- Sits between the outer rings of two 6204 bearings in a robot joint's input housing, and passes on a spring's preload.
- Housing bore: 47 mm.
- An inner spacer, 27 mm across, sets the bearings 14 mm apart and turns with the shaft.
- A wave washer, 46.6 × 39.2 mm, shares the gap: 3.94 mm high when free, 90 N at its fitted height of 2.2 mm.
- The washer alone must load the balls; 80 to 100 N is fine.
- Keep clear of balls and cages.
- Up to 3000 rpm at the shaft; this piece stands still.
- Two per robot, 120 a year.

If this ring filled the gap, tolerances would decide the preload. It is therefore shorter than the gap by the washer's fitted height: 14 − 2.2 = 11.8 mm.

The washer's rate is 90 / (3.94 − 2.2) = 52 N/mm, so an error of 0.1 mm changes the preload by only 5 N. A length tolerance of ±0.1 is enough, and ordinary turning holds it.

The outside is 46.9 mm, which slides in the 47 mm bore. The bore is 41 mm, so the ring bears on the outer rings only, and its 2.95 mm wall gives the washer a flat seat. At 90 N strength doesn't matter. C45 bar is turned in two chuckings, and the edges are broken by 0.3 mm.

CAD program (FreeCAD, mm):

```python
"""Input outer spacer."""

import FreeCAD as App
import Part
from FreeCAD import Vector

BROKEN = 0.3  # turned edges
bore, outside = 41, 46.9
fitted = 2.2  # wave
length = 14 - fitted

piece = Part.makeCylinder(outside / 2, length).cut(Part.makeCylinder(bore / 2, length))
result = piece.makeChamfer(BROKEN, [e for e in piece.Edges if isinstance(e.Curve, Part.Circle)])
Part.show(result)
```
